In the left rear corner of a crane's glazed box, an upright must carry one end of two small shelves and hide the wiring, at 1,500 a year. Take the corner where the planes of the window's inner face, the back wall's inner face and the floor meet: a mirror on the back wall starts 23 mm from the window, a rail hanger stands 31.5 mm from the back wall from 354 mm up, the ceiling is at 424 mm, and steel shelf brackets, 40 mm high with their tops at 117.5 and 221.5 mm, sit on the side toward the mirror with about 5 N per shelf. A 6.5 mm harness rises from the floor and must come out forward at about 340 mm with its 15 mm plug already fitted, and two thin lamp wires go on to the ceiling. The window itself ends 18.5 mm short of the back wall; the box's steel corner post, 6 mm outside the window's inner face, closes that side and reaches 29.5 mm forward from the back wall.

An angle of 1.5 mm steel closes the corner. With the back wall, the corner post and the window it forms a wiring duct, so no separate trunking is needed. It is laser-cut, folded once, welded in and powder-coated with the box.

- **Section:** the front face is 22 mm wide and stops 0.5 mm short of the window. The side is 30.5 mm deep, 1 mm clear of the rail hanger and 0.5 mm from the mirror. It gives the brackets a flat face to be welded to.
- **Harness exit:** a notch 16 mm deep and 24 mm high is open to the window edge. The harness comes up the duct, and its plug goes out forward through the notch before the window goes in; the corner post leaves only 6.5 mm beside the face, too little for the plug to enter sideways. A grommet strip, 0.6 mm thick, keeps the harness off the cut edge and leaves 15.4 × 22.8 mm for the plug. A 2.3 mm hole below it takes a clip's screw.
- **Top:** it ends at 412.5 mm, which leaves 11.5 mm under the ceiling for the lamp wires.

Apart from the notch and the screw hole, the face is plain. No need calls for slots, and a row of seven, 2.5 × 20 mm each, straight in front of the harness would show 140 mm of its height where the upright must hide it.

The model, in build123d:

```python
"""Left upright, placed as in the crane: x to the player's right, y to the rear, z up. The brief's corner is at (-172.5, 178.5, 403.5)."""

from build123d import *

TAP_PILOT = 2.3
CABLE_CLIP = (6, 8, 8, 3.2)
DECK = 402
BOX = 180
SHEET = 1.5
PANE = 5
INNER = BOX - SHEET
FLOOR_TOP = DECK + SHEET
PAD_T = 1
WINDOW_OUT = INNER - PAD_T  # the frames leave a window 1 mm for its own thickness, the paint and the bends
WINDOW_IN = WINDOW_OUT - PANE
UPRIGHT_X = 150
UPRIGHT_Y = 148
UPRIGHT_EDGE = WINDOW_IN - 0.5
PANE_TOP = 826
HARNESS_X, HARNESS_Z, HARNESS_CLIP_Z = -165, 742, 714
HARNESS_CLIP = (HARNESS_X + CABLE_CLIP[1], HARNESS_CLIP_Z)
NOTCH_W = 16
NOTCH_H = 24


def oblong(width, height, radius, at=(0, 0)):
    with BuildSketch() as s:
        with Locations(at):
            RectangleRounded(width, height, radius) if radius else Rectangle(width, height)
    return s.sketch


def front_plane(y):
    """Sketch plane across y, facing the player: the sketch's x is x, its y is z."""
    return Plane.XZ.offset(-y)


def strip(points, t, r=None):
    """The section of a folded sheet: points run along one face, and the metal lies to their left."""
    r = t if r is None else r
    pts = [Vector(p) for p in points]
    ways = [(b - a).normalized() for a, b in zip(pts, pts[1:])]
    normals = [w.rotate(Axis.Z, 90) for w in ways]
    far = [p + (a + b) * (t / (1 + a.dot(b))) for p, a, b in zip(pts, normals[:1] + normals, normals + normals[-1:])]
    with BuildSketch() as s:
        Polygon(*[(p.X, p.Y) for p in pts + far[::-1]], align=None)
        for k in range(1, len(pts) - 1):
            left = ways[k - 1].cross(ways[k]).Z > 0
            for corner, radius in ((pts[k], r + t * left), (far[k], r + t * (not left))):
                fillet(s.vertices().sort_by_distance(corner)[0], radius)
    return s.sketch


def prism(plane, sketch, start, end):
    """The sketch drawn out along the plane's normal, from start to end."""
    with BuildPart(mode=Mode.PRIVATE) as p:
        extrude(plane.offset(start) * sketch, end - start, dir=plane.z_dir)
    return p.part


CUT = Mode.SUBTRACT


def notch(grown):
    """The harness's way through the left upright, open to its edge."""
    return oblong(2 * (NOTCH_W + grown), NOTCH_H + 2 * grown, 4 + grown, (-UPRIGHT_EDGE, HARNESS_Z))


side = -1

with BuildPart() as p:
    points = [(UPRIGHT_X, INNER), (UPRIGHT_X, UPRIGHT_Y), (UPRIGHT_EDGE, UPRIGHT_Y)]
    add(prism(Plane.XY, strip([(side * x, y) for x, y in points][::side], SHEET), FLOOR_TOP, PANE_TOP - 10))
    with BuildSketch(front_plane(UPRIGHT_Y)):
        if side < 0:
            add(notch(0))
            with Locations(HARNESS_CLIP):
                Circle(TAP_PILOT / 2)
    extrude(amount=-SHEET, mode=CUT)

result = p.part
```
